A toy sports car needs a wing mirror on its right door; we build 100,000 cars a year. It is for show, but a child will sooner or later lift the whole 300 g car by it, which is 3 N.

Its seat on the door is 3.9 mm wide and 4.9 mm high along its slope. Take as datum the point midway across the seat and 1.7 mm up the slope from its lower edge. The seat faces outward and 31° upward. A keyed hole runs straight inboard there, from 1.1 mm below the datum to 1.8 mm above it, and ends 2.9 mm in. The hole is 3.61 mm wide at its foot, 2.85 mm high, and slanted along its front side. Behind it is free room for a fastening, though the body's front pillar passes close to it as the door swings.

The reflecting plate is a separate piece, 9.45 × 6.45 mm seen from behind and 1.2 mm thick, with 2.4 mm corners. It should face rearward and a little toward the driver. Stay within 17 mm outboard of the datum, so that the car keeps to its width of 115 mm. The mirror swings up with the door and is fitted at the factory.

Housing, stalk and stud are one ABS moulding, gated on the stud, where the mark is hidden.

The stud fills the slanted hole with 0.075 mm of room all round, so the mirror can't turn or go in the wrong way. Its end is heat-staked inside the door, which needs no screw in so small a space. The head follows the slant and keeps clear of the pillar.

The stalk is 3.6 mm wide and about 4.5 mm deep at its foot. It carries the housing's middle 9.4 mm outboard and 8.4 mm up. Lifting the car gives 3 N × 9.4 mm = 28 N·mm. That is 2.3 MPa in the stalk's foot, and about 10 MPa in the stud even if the seat gave no help.

The housing is a dome about 12 × 9 mm, hollowed so that its walls are 1.1 to 1.5 mm thick, 1.8 mm at the front end, and about 1 mm round the plate's pocket, 0.9 mm at the thinnest. Its back is turned 15° toward the driver. The plate is cemented into a pocket 1.5 mm deep, so its face lies 0.3 mm below the rim.

The part in FreeCAD (millimetres):

```python
"""Right mirror, with its stud already staked; staked=False draws the stud as moulded.

The sizes are those of the left mirror, which is mirrored at the end. The front axle stands at x = 0, the nose points to -x,
the car's right side is +y and the ground is z = 0. The brief's datum lies at (71.8, 40.1, 48.5).
"""

import math
import FreeCAD as App
import Part
from FreeCAD import Vector

STAKE_BRIM, STAKE_HEIGHT = 0.6, 1.1  # the head of a heat-staked stud
MIRROR_FOOT = Vector(71.8, -40.1, 48.5)
MIRROR_PEG, MIRROR_PEG_END = [(70.1, 47.5), (73.5, 47.5), (73.5, 50.2), (71.8, 50.2)], 37.2  # slanted, so that its head swings past the pillar
STALK_WIDTH = 3.6
STALK = [(-40.88, 47.2), (-38.54, 51.1), (-44.4, 55.8), (-46.6, 53.8)]
STALK_BLEND = [[(-43.1, 54.7), (-44.4, 55.7), (-46.5, 53.8), (-45.3, 52.4)], [(-43.1, 55), (-44.3, 56), (-46.8, 53.7), (-45.6, 52.4)]]
MIRROR = [  # x, distance from the car's middle, half width, half height
    (68.3, 47.6, 1.3, 0.7), (69.2, 47.9, 2.7, 1.7), (71.2, 48.4, 4.1, 2.8), (74, 49, 5.1, 3.7), (77.5, 49.5, 5.8, 4.3), (81, 49.5, 6, 4.5)]
MIRROR_HOLLOW = [(70.1, 48.1, 1.7, 0.9), (71.7, 48.5, 3, 1.8), (74, 49, 3.8, 2.5), (77.5, 49.5, 4.3, 2.9), (81, 49.5, 4.4, 3)]
MIRROR_BACK = App.Placement(Vector(78.9, -49.5, 56.9), App.Rotation(Vector(0, 0, 1), Vector(1, 0.27, 0)))
GLASS, GLASS_SINK, GLASS_THICK = (4.8, 3.3, 2.5), 0.3, 1.2  # half width, half height, corner radius


def outline_x(points, x):
    """A closed wire through corners (y, z) at x."""
    corners = [Vector(x, y, z) for y, z in points]
    return Part.makePolygon(corners + corners[:1])


def outline_y(points, y):
    """A closed wire through corners (x, z) at y."""
    corners = [Vector(x, y, z) for x, z in points]
    return Part.makePolygon(corners + corners[:1])


def rounded_rectangle(centre, half_width, half_height, radius):
    """A wire across the x axis, its width along y."""
    a, b = half_width - radius, half_height - radius
    k = radius * math.sqrt(0.5)
    p = [centre + Vector(0, u, v) for u, v in (
        (-a, -half_height), (a, -half_height), (a + k, -b - k),
        (half_width, -b), (half_width, b), (a + k, b + k),
        (a, half_height), (-a, half_height), (-a - k, b + k),
        (-half_width, b), (-half_width, -b), (-a - k, -b - k))]
    edges = []
    for i in (0, 3, 6, 9):
        edges.append(Part.LineSegment(p[i], p[i + 1]).toShape())
        edges.append(Part.Arc(p[i + 1], p[i + 2], p[(i + 3) % 12]).toShape())
    return Part.Wire(edges)


def inset(points, distance):
    """The corners of a counterclockwise polygon, with its sides moved inward."""
    corners = []
    for i, (u, v) in enumerate(points):
        before, after = points[i - 1], points[(i + 1) % len(points)]
        a = Vector(before[1] - v, u - before[0], 0).normalize()
        b = Vector(v - after[1], after[0] - u, 0).normalize()
        move = (a + b) * (distance / (1 + a.dot(b)))
        corners.append((u + move.x, v + move.y))
    return corners


def tapered_along_y(points, start, end, taper):
    """A prism from start to end, narrowing by taper degrees."""
    narrow = inset(points, abs(end - start) * math.tan(math.radians(taper)))
    base, top = outline_y(points, start), outline_y(narrow, end)
    p = [Vector(x, start, z) for x, z in points]
    q = [Vector(x, end, z) for x, z in narrow]
    faces = [Part.Face(base), Part.Face(top)]
    for i in range(len(p)):
        j = (i + 1) % len(p)
        faces.append(Part.Face(Part.makePolygon([p[i], p[j], q[j], q[i], p[i]])))
    return Part.makeSolid(Part.makeShell(faces))


def stud(section, start, end, staked):
    """A stud that passes through another piece up to end: staked to a head there, or as moulded, with the same volume."""
    face = Part.Face(outline_y(section, end))
    head, way = face.makeOffset2D(STAKE_BRIM), math.copysign(STAKE_HEIGHT, end - start)
    if staked:
        return [tapered_along_y(section, start, end, 0.6), head.extrude(Vector(0, way, 0))]
    return [tapered_along_y(section, start, end + 1.1 * way * head.Area / face.Area, 0.6)]


def beyond(plane, level, reach=150):
    """All that lies on the far side of a plane, from level on."""
    block = Part.makeBox(2 * reach, 2 * reach, reach, Vector(-reach, -reach, level))
    return block.transformed(plane.toMatrix())


def mirror_dome(rows):
    sections = [rounded_rectangle(Vector(x, -y, MIRROR_BACK.Base.z), half_width, half_height, 0.8 * half_height)
                for x, y, half_width, half_height in rows]
    return Part.makeLoft(sections, True, False, False, 8)


def glass_seat():
    """The seat of the mirror's glass, open to the back."""
    half_width, half_height, radius = GLASS
    wire = rounded_rectangle(MIRROR_BACK.Base - Vector(5, 0, 0), half_width, half_height, radius)
    seat = Part.Face(wire).extrude(Vector(10, 0, 0))
    return seat.common(beyond(MIRROR_BACK, -GLASS_SINK - GLASS_THICK))


def mirror_outside():
    x = MIRROR_FOOT.x
    blend = Part.makeLoft([outline_x(corners, at) for at, corners in zip((x + STALK_WIDTH / 2, MIRROR[-1][0]), STALK_BLEND)], True, True)
    stalk = Part.Face(outline_x(STALK, x - STALK_WIDTH / 2)).extrude(Vector(STALK_WIDTH, 0, 0))
    outside = mirror_dome(MIRROR).fuse([blend, stalk])
    return outside.cut(beyond(MIRROR_BACK, 0)).removeSplitter()


def make_left_mirror(staked=True):
    piece = mirror_outside().fuse(stud(MIRROR_PEG, -41, -MIRROR_PEG_END, staked)).removeSplitter()
    return piece.cut(mirror_dome(MIRROR_HOLLOW)).cut(glass_seat()).removeSplitter()


piece = make_left_mirror()

result = piece.mirror(Vector(0, 0, 0), Vector(0, 1, 0))
Part.show(result)
```
